This body turns about the upright first axis of a six-axis arm and carries all that follows. Measure from that axis at foot level. At 232 mm height it sits on a reducer case with a 210 mm pilot and twelve M10 screws on 233 mm. The level second axis lies 160 mm forward and 520 mm up. Its reducer (160 mm pilot, twelve M10 on 128 mm) seats 25 mm right of centre, and a motor plate (216 mm pilot, eight M8 on 240 mm) 45 mm left. An upright motor (95 mm pilot, four M8 on 130 mm) stands at 446 mm, 96 mm back and 53 mm left. It drives a 176 mm gear wheel in oil, between 264 and 282 mm. A 58 mm cable tube passes up the middle. The wheel's bearing (90 mm outside) and the tube's seal (72 mm) sit above the wheel, the pinion's bearing (68 mm) at 330 mm. Three 24 mm stop pins are pressed in 40 mm deep: one from below, 140 mm back, for the first axis, and two from the right for the second, 27 mm forward of it and 154 mm below, and 147 mm back and 53 mm below. Two M8 gauge cartridges, two hose clamps (two M6 each, 54 mm apart) and an M12 oil plug also go in. The second axis gives up to 3060 Nm. Make 1000 a year.

Two reducers and a motor must stay aligned under 3060 Nm, round a closed oil room. One ductile iron casting does this: it is stiff, and cores form the rooms. Sand moulds suit 1000 a year.

The gear room is 188 mm wide round the 176 mm wheel. A well beside it leads the pinion up to the motor's tower, and an oil chamber lies on the second axis, between its reducer and the motor plate.

A hollow trunk joins the round plate to the shoulder. It is deep in the plane in which the second axis bends it. Just above the plate, 345 mm up, it measures about 144 x 108 mm outside and 106 x 72 mm inside: as a plain box, 3060 Nm / 274 cm³ = 11 MPa. Its rounded corners leave about 184 cm³, which makes 17 MPa. The iron is there for stiffness.

The hollow doesn't follow the trunk's front all the way up. The lower stop pin's socket, 187 mm forward and 366 mm up, is bored to 12 mm right of centre. A hollow that ran on to 226 mm forward would reach 22 mm right there, and the socket would break into the oil room. So beside the socket and above it the hollow ends 168 mm forward, which leaves 7 mm of iron.

Seats, joint faces, holes and threads are machined: from below, from above and from both sides of the shoulder.

The model, in FreeCAD:

```python
"""Column."""

import math
import FreeCAD as App
import Part
from FreeCAD import Vector

SHOULDER_X, SHOULDER_Z = 160, 520
RANGE = {"a2": (-185, 65)}
MASTERING = {"a1": 35, "a2": -105}
X, Y, Z = Vector(1, 0, 0), Vector(0, 1, 0), Vector(0, 0, 1)
DRAFT = 2
LEAD = 0.5  # lead-in chamfer of seats, spigots and shaft ends
BOND = 0.02  # play of a seat that takes retaining compound
FLOAT = 1  # room behind the outer ring of a floating bearing
CORD, SQUEEZED = 2, 0.8  # the usual O-ring's cord, and the share of any cord that its seat leaves
GLAND = SQUEEZED * CORD
SHORT_GAUGE, LONG_GAUGE, GAUGE_GAP = 17.5, 76, 0.5  # from a cartridge's seat to its pin's tip, and from there to what passes under it
PIN_D = 24
PIN_SOCKET = 40
PITCH = {3: 0.5, 4: 0.7, 5: 0.8, 6: 1, 8: 1.25, 10: 1.5, 12: 1.75, 16: 2, 20: 2.5}
CLEAR = {3: 3.4, 4: 4.5, 5: 5.5, 6: 6.6, 8: 9, 10: 11, 12: 13.5, 16: 18, 20: 22}
DRILL_POINT = 140


def holes(face, spots, d, depth, thread=0, sink=(0, 0)):
    """Drilled holes at spots of a face; thread: the tapped depth; sink: diameter and depth of a counterbore."""
    r = (d - PITCH[d] if thread else d) / 2
    if not thread:
        depth += 0.5
    line = [(0, -depth - r / math.tan(math.radians(DRILL_POINT / 2))), (r, -depth)]
    if thread:
        line += [(r, -thread), (d / 2, -thread)]
    line += [(d / 2, -sink[1]), (sink[0] / 2, -sink[1]), (sink[0] / 2, 0)] if sink[0] else [(d / 2, 0)]
    return Part.Compound([turn([*line, (0, 0)], face * App.Placement(Vector(u, v, 0), App.Rotation())) for u, v in spots])


def seat(face, d, depth, lead=LEAD, above=0):
    """A round seat below a face; above: how high metal may stand over the face."""
    mouth = [(d / 2, -lead), (d / 2 + lead, 0), (0, 0)] if lead else [(d / 2, above), (0, above)]
    return turn([(0, -depth), (d / 2, -depth), *mouth], face)


def pocket(face, length, width, corner, height):
    """A pocket or a flat whose floor is the face, cleared up to a height."""
    u, v = length / 2, width / 2
    return prism(face, [(-u, -v, corner), (u, -v, corner), (u, v, corner), (-u, v, corner)], height)


def groove(face, d, width, depth):
    """A ring groove in a face; d: its middle line."""
    inner, outer = (d - width) / 2, (d + width) / 2
    return turn([(inner, -depth), (outer, -depth), (outer, 0), (inner, 0)], face)


def facing(at, way, across=X):
    """The plane of a face at a point that looks a given way."""
    return App.Placement(Vector(*at), App.Rotation(across, way.cross(across), way, "ZXY"))


def offset(plane, distance):
    return plane * App.Placement(Vector(0, 0, distance), App.Rotation())


def polar(radius, angle):
    return radius * math.cos(math.radians(angle)), radius * math.sin(math.radians(angle))


def ring(circle, count, first=0):
    return tuple(polar(circle / 2, first + k * 360 / count) for k in range(count))


MIDDLE = [(0, 0)]


def tapped(face, spots, m, thread):
    return holes(face, spots, m, thread + 3 * PITCH[m], thread)


def clear(face, spots, m, depth, sink=(0, 0)):
    return holes(face, spots, CLEAR[m], depth, sink=sink)


def recess(face, d, depth, above=1):
    return seat(face, d, depth, 0, above)


def plugged(face, m, thread, d, depth):
    """A hole that a screw plug closes."""
    return [tapped(face, MIDDLE, m, thread), holes(face, MIDDLE, d, depth)]


def gauge_hole(face, sunk, depth, d=20):
    """The spot face, the thread and the pin's passage of a gauge cartridge."""
    return [recess(offset(face, sunk), d, sunk), *plugged(face, 8, 8, 6.8, depth)]


def pin_sockets(face, spots):
    return holes(face, spots, PIN_D, PIN_SOCKET + 1)


def outline(plane, points, inset=0):
    """A wire through corners (u, v) or (u, v, radius); inset: how far its rounded corners are drawn in."""
    corners = [plane.multVec(Vector(p[0], p[1], 0)) for p in points]
    runs = []
    for k, point in enumerate(points):
        corner = corners[k]
        if len(point) == 2:
            runs.append([corner])
            continue
        back = (corners[k - 1] - corner).normalize()
        ahead = (corners[(k + 1) % len(corners)] - corner).normalize()
        inward = (back + ahead).normalize()
        half = back.getAngle(ahead) / 2
        radius = point[2] - inset
        corner = corner + inward * (inset / math.sin(half))
        reach = radius / math.tan(half)
        runs.append([corner + back * reach, corner + inward * (radius / math.sin(half) - radius), corner + ahead * reach])
    edges = []
    for run, following in zip(runs, runs[1:] + runs[:1]):
        if len(run) == 3:
            edges.append(Part.Arc(*run).toShape())
        edges.append(Part.LineSegment(run[-1], following[0]).toShape())
    return Part.Wire(edges)


def prism(plane, points, height):
    return Part.Face(outline(plane, points)).extrude(plane.Rotation.multVec(Z) * height)


def turn(points, plane=App.Placement()):
    """Revolves corners (radius, height) about the plane's axis."""
    lengthwise = plane * App.Placement(Vector(0, 0, 0), App.Rotation(X, 90))
    return Part.Face(outline(lengthwise, points)).revolve(plane.Base, plane.Rotation.multVec(Z), 360)


def joint(whole, *parts):
    """The edges of a fused solid along which its parts meet."""
    edges = []
    for e in whole.Edges:
        middle = Part.Vertex(e.valueAt((e.FirstParameter + e.LastParameter) / 2))
        if all(part.distToShape(middle)[0] < 0.005 for part in parts):
            edges.append(e)
    return edges


def between(rows, count):
    """Rows at even steps, on curves that pass through the given ones without overshooting."""
    rates = [[(v - u) / (b[0] - a[0]) for u, v in zip(a, b)] for a, b in zip(rows, rows[1:])]
    slopes = [rates[0], *([2 * p * q / (p + q) if p * q > 0 else 0 for p, q in zip(a, b)] for a, b in zip(rates, rates[1:])), rates[-1]]
    out = []
    for i in range(count):
        x = rows[0][0] + (rows[-1][0] - rows[0][0]) * i / (count - 1)
        k = max(j for j, row in enumerate(rows[:-1]) if row[0] <= x)
        h = rows[k + 1][0] - rows[k][0]
        t = (x - rows[k][0]) / h
        out.append([(1 + 2 * t) * (1 - t) ** 2 * a + t * (1 - t) ** 2 * h * p + t * t * (3 - 2 * t) * b + t * t * (t - 1) * h * q
                    for a, b, p, q in zip(rows[k], rows[k + 1], slopes[k], slopes[k + 1])])
    return out


def spline(points, first, last):
    """A cubic spline through 13 points at the parameters 0 to 12, with its derivatives at both ends."""
    poles = [points[0], points[0] + first * (1 / 3), *points[1:-1], points[-1] - last * (1 / 3), points[-1]]
    for _ in range(40):  # the poles settle until the curve meets all points
        poles[2] = (points[1] * 12 - poles[1] * 3 - poles[3] * 2) * (1 / 7)
        for k in range(2, 11):
            poles[k + 1] = (points[k] * 6 - poles[k] - poles[k + 2]) * 0.25
        poles[12] = (points[11] * 12 - poles[13] * 3 - poles[11] * 2) * (1 / 7)
    curve = Part.BSplineCurve()
    curve.buildFromPolesMultsKnots(poles, [4] + [1] * 11 + [4], [float(k) for k in range(13)], False, 3)
    return curve.toShape()


def oval(z, u0, u1, half, full):
    """A cast section, u0 to u1 along the parting and half to each side. full: 2 an ellipse, 6 nearly square; both halves lean in from the parting."""
    lean = math.tan(math.radians(DRAFT)) * half
    edges = []
    for side in (1, -1):
        turns = [k * math.pi / 400 for k in range(401)]
        rise = [0, *(math.sin(t) ** (2 / full) for t in turns[1:-1]), 0]
        fine = [Vector((u0 + u1) / 2 + side * ((u1 - u0) / 2 - lean * r) * math.copysign(abs(math.cos(t)) ** (2 / full), math.cos(t)), side * half * r, z)
                for t, r in zip(turns, rise)]
        run = [0]
        for a, b in zip(fine, fine[1:]):
            run.append(run[-1] + (b - a).Length)
        points = [fine[0]]
        for k in range(1, 12):
            s = run[-1] * k / 12
            i = max(j for j, length in enumerate(run) if length <= s)
            points.append(fine[i] + (fine[i + 1] - fine[i]) * ((s - run[i]) / (run[i + 1] - run[i])))
        points.append(fine[-1])
        ways = [Vector(-lean, way * half, 0).normalize() * (side * run[-1] / 12) for way in (1, -1)]
        edges.append(spline(points, *ways))
    return Part.Wire(edges)


def trunk_loft(rows, count):
    return Part.makeLoft([oval(*row) for row in between(rows, count)], True, False, False, 8)


# Servo motor: AC servo motor 108 frame
MAIN_MOTOR = {"pilot": 95, "circle": 130, "screw": 8}
PILOT_L = 3

# Cycloidal reducers: the carrier's face at z = 0, the case's flange up to z1
A1_GEAR = {"pilot": 210, "z1": 49, "case_spots": ring(233, 12, 15)}
A2_GEAR = {"carrier": 160, "pilot": 186, "z1": 70, "carrier_spots": ring(128, 12)}
CASE_PILOT_L = 16
BEARING = {"6814": (70, 90, 10), "6008": (40, 68, 15)}


def motor_seat(face, motor):
    """Over oil, an O-ring lies on its floor under the motor's pilot."""
    return seat(face, motor["pilot"], PILOT_L + GLAND)


def motor_taps(face, motor):
    return tapped(face, ring(motor["circle"], 4, 45), motor["screw"], 2 * motor["screw"] + 2)


DECK_Z = 183
STOP_PIN_R = 140
BLOCK_R = 172
BLOCK_TOP = 289.5
BLOCK_T = 10
BLOCK_ANGLE = 25
TUBE_D = 58
PLATE_R, PLATE_Z, PLATE_TOP, SKIRT_R = 190, 290, 326, 140
A1_MODULE = 2
WHEEL_TEETH = 86
PINION_TEETH = 24
WHEEL_Z = 264
A1_MOTOR_ANGLE, A1_MOTOR_Z = 151, 446
A1_MOTOR_XY = polar(A1_MODULE * (WHEEL_TEETH + PINION_TEETH) / 2, A1_MOTOR_ANGLE)
ROOF_Z, PINION_BEARING_Z, SEAL_Z, SEAL_D, SEAL_W = 290, 330, 303, 72, 8
GEAR_ROOM_D, TUBE_CORE, WELL_D = 202, 54, 64
SKIRT_RING, CARRIER_RING = (205, 2.5), (145, 3)  # O-rings behind the A1 case and under the A2 carrier: bore, cord
HOUSING_R = 134
HOUSING_Y = 45
SHROUD_Y = -58
CHAMBER_D = 216
CHAMBER_Y = 3
HUB_Y = -95  # the link arm's two joint faces
A2_BUFFER_R = 156
A2_BUFFER_Y = -54
A2_BUFFER_ANGLES, A2_GAUGE_R, LUG_BACK_Y, A2_LUG_Y = (RANGE["a2"][0] - 15, RANGE["a2"][1] + 15), 149, 18, -62
A2_BUFFER_SPOTS = [polar(A2_BUFFER_R, -angle) for angle in A2_BUFFER_ANGLES]
HOLDER_PLACES = ((140, 232), (135, 88))
HOLDER_Z = 320
HOLDER_SPOTS = [(0, 27), (0, -27)]
SKIRT = facing((0, 0, DECK_Z + A1_GEAR["z1"]), -Z)
TOWER = facing((*A1_MOTOR_XY, A1_MOTOR_Z), Z, Y)
SHOULDER = facing((SHOULDER_X, 0, SHOULDER_Z), Y, -Z)
A2_SEAT = facing((SHOULDER_X, HUB_Y + A2_GEAR["z1"], SHOULDER_Z), -Y)
COLUMN_HOLDERS = [facing((*polar(radius, angle), HOLDER_Z), Z, Vector(*polar(1, angle), 0)) for radius, angle in HOLDER_PLACES]  # toward the link arm, toward the two motors
A1_GAUGE = facing((*polar(BLOCK_R + BLOCK_T / 2, BLOCK_ANGLE + MASTERING["a1"]), BLOCK_TOP + GAUGE_GAP + SHORT_GAUGE), Z)
A2_GAUGE = facing(SHOULDER.Base + App.Rotation(Y, MASTERING["a2"]).multVec(X) * A2_GAUGE_R + Y * (A2_LUG_Y + GAUGE_GAP + LONG_GAUGE), Y)
A1_FILLER = facing((*polar(86, 255), HOLDER_Z), Z)
SKIRT_TAPS = tapped(SKIRT, A1_GEAR["case_spots"], 10, 18)
TOWER_TAPS = motor_taps(TOWER, MAIN_MOTOR)
CHAMBER_HOLES = clear(offset(SHOULDER, CHAMBER_Y), A2_GEAR["carrier_spots"], 10, CHAMBER_Y - A2_SEAT.Base.y, (20, 2))
CHAMBER_TAPS = tapped(offset(SHOULDER, HOUSING_Y), ring(240, 8, 22.5), 8, 16)
A2_BUFFER_SOCKETS = pin_sockets(facing((SHOULDER_X, A2_BUFFER_Y, SHOULDER_Z), -Y), A2_BUFFER_SPOTS)
STOP_PIN_SOCKET = pin_sockets(SKIRT, [(-STOP_PIN_R, 0)])
COLUMN_HOLDER_TAPS = [tapped(holder, HOLDER_SPOTS, 6, 12) for holder in COLUMN_HOLDERS]
COLUMN_CUTS = [
    seat(SKIRT, A1_GEAR["pilot"], CASE_PILOT_L + SQUEEZED * SKIRT_RING[1]), recess(facing((0, 0, ROOF_Z - 3), -Z), 100, 3),
    seat(facing((0, 0, ROOF_Z), -Z), BEARING["6814"][1] + BOND, 10), seat(facing((0, 0, ROOF_Z + 10), -Z), 82, 2, 0), SKIRT_TAPS,
    seat(facing((0, 0, SEAL_Z - 1), -Z), SEAL_D, SEAL_W + 1), recess(facing((0, 0, SEAL_Z + SEAL_W), -Z), TUBE_D + 3, 19),
    motor_seat(TOWER, MAIN_MOTOR), seat(offset(TOWER, PINION_BEARING_Z + 22 - A1_MOTOR_Z), BEARING["6008"][1], 22 + FLOAT, 0), TOWER_TAPS,
    *[pocket(holder, 34, 80, 11, 8) for holder in COLUMN_HOLDERS], *COLUMN_HOLDER_TAPS, *gauge_hole(A1_GAUGE, 16, 16, 30), STOP_PIN_SOCKET,
    recess(offset(A1_FILLER, 6), 24, 6), tapped(A1_FILLER, MIDDLE, 12, 14), holes(A1_FILLER, MIDDLE, 8, HOLDER_Z - ROOF_Z + 3),
    seat(offset(SHOULDER, HOUSING_Y), CHAMBER_D, 10), recess(offset(SHOULDER, CHAMBER_Y), 50, 32), CHAMBER_HOLES, CHAMBER_TAPS,
    *gauge_hole(A2_GAUGE, LUG_BACK_Y - A2_GAUGE.Base.y, A2_GAUGE.Base.y - A2_BUFFER_Y),
    recess(facing((SHOULDER_X, SHROUD_Y, SHOULDER_Z), -Y), A2_GEAR["pilot"] + 4, A2_SEAT.Base.y - SHROUD_Y - 3),
    seat(offset(A2_SEAT, 3), A2_GEAR["carrier"], 3), groove(A2_SEAT, sum(CARRIER_RING), 4, SQUEEZED * CARRIER_RING[1]), A2_BUFFER_SOCKETS]
TRUNK_ROOM = [(280, 56, 88, 26, 3), (304, 56, 92, 34, 2.8), (326, 60, 140, 42, 2.6), (345, 64, 170, 36, 2.8), (375, 64, 168, 24, 3), (402, 62, 168, 21, 3.2)]  # its front stays clear of the lower stop pin's socket
TRUNK = [(312, 44, 176, 100, 2.4), (328, 46, 178, 78, 2.5), (345, 48, 192, 54, 2.8), (375, 48, 222, 40, 3.2), (410, 46, 254, 36, 3.5), (450, 42, 276, 34, 3.5), (490, 40, 284, 30, 3.5)]


def column_casting():
    tower_x = A1_MOTOR_XY[0]
    skirt_z = SKIRT.Base.z
    body = turn([(0, skirt_z), (SKIRT_R - 10, skirt_z), (SKIRT_R, 256, 10), (SKIRT_R, PLATE_Z - 2, 5), (PLATE_R - 6, PLATE_Z + 3, 3), (PLATE_R + 1, PLATE_TOP + 2, 11), (0, PLATE_TOP + 2)])
    floor = facing((0, 0, skirt_z), Z)
    body = body.fuse(prism(floor, [(-80, 0), (-80, 106), (-135, 84, 30), (-SKIRT_R - 2, 0)], 66))  # wall of the pinion's well
    body = body.fuse(prism(floor, [(-112, -50), (-112, 50), (-157.5, 22, 10), (-159, 0), (-157.5, -22, 10)], 66))  # boss of the stop pin
    body = body.removeSplitter()
    body = body.cut(prism(facing((-200, 0, 0), X, Y), [(-200, PLATE_TOP - 4), (0, PLATE_TOP + 1), (200, PLATE_TOP - 4), (200, 340), (-200, 340)], 400))
    tower = prism(facing((0, 0, 300), Z), [(tower_x - 59, -12, 12), (tower_x + 59, -12, 12), (tower_x + 55, 110, 16), (tower_x - 55, 110, 16)], A1_MOTOR_Z - 300)
    whole = body.fuse(tower).removeSplitter()
    body = whole.makeFillet(5, joint(whole, body, tower))
    body = body.fuse(trunk_loft(TRUNK, 12))
    housing = turn([(0, SHROUD_Y), (116, SHROUD_Y, 5), (HOUSING_R + 1, -2, 12), (HOUSING_R - 1, HOUSING_Y), (0, HOUSING_Y)], SHOULDER)
    whole = body.fuse(housing)
    body = whole.makeFillet(8, joint(whole, body, housing))
    for angle, reach in (*((angle, A2_BUFFER_R + 22) for angle in A2_BUFFER_ANGLES), (MASTERING["a2"], A2_GAUGE_R + 16)):  # lugs of the buffers and the gauge cartridge
        plane = facing(SHOULDER.Base, -Y, App.Rotation(Y, angle).multVec(X))
        corners = [(98, -46, 6), (reach, -24, 20), (reach, 24, 20), (98, 46, 6)]
        for end in (A2_BUFFER_Y, LUG_BACK_Y):
            tip = outline(offset(plane, -end), corners, abs(end) * math.tan(math.radians(3)))
            body = body.fuse(Part.makeLoft([outline(plane, corners), tip], True, True))
    body = body.cut(turn([(0, CHAMBER_Y), (100, CHAMBER_Y, 10), (104, HOUSING_Y), (0, HOUSING_Y)], SHOULDER))  # oil chamber
    seat_y = A2_SEAT.Base.y
    return body.cut(turn([(0, SHROUD_Y), (91, SHROUD_Y), (88, seat_y - 6, 4), (78, seat_y - 6), (75, seat_y - 3), (0, seat_y - 3)], SHOULDER))


def column_room():
    """The gear room with the pinion's well."""
    skirt_z = SKIRT.Base.z
    room = turn([(0, skirt_z), (GEAR_ROOM_D / 2, skirt_z), (GEAR_ROOM_D / 2, 246), (94, 247), (94, ROOF_Z - 3, 3), (TUBE_CORE / 2, ROOF_Z - 3), (TUBE_CORE / 2, PLATE_TOP), (0, PLATE_TOP)])
    well = turn([(0, WHEEL_Z - 6), (29, WHEEL_Z - 6, 3), (WELL_D / 2, PINION_BEARING_Z - 10), (WELL_D / 2, PINION_BEARING_Z + 14), (37, PINION_BEARING_Z + 26), (37, A1_MOTOR_Z + 10), (0, A1_MOTOR_Z + 10)],
                facing((*A1_MOTOR_XY, 0), Z))
    return room.fuse(well).fuse(trunk_loft(TRUNK_ROOM, 9))


column = column_casting().cut(column_room())
for tool in COLUMN_CUTS:
    column = column.cut(tool)

result = column.removeSplitter()
Part.show(result)
```
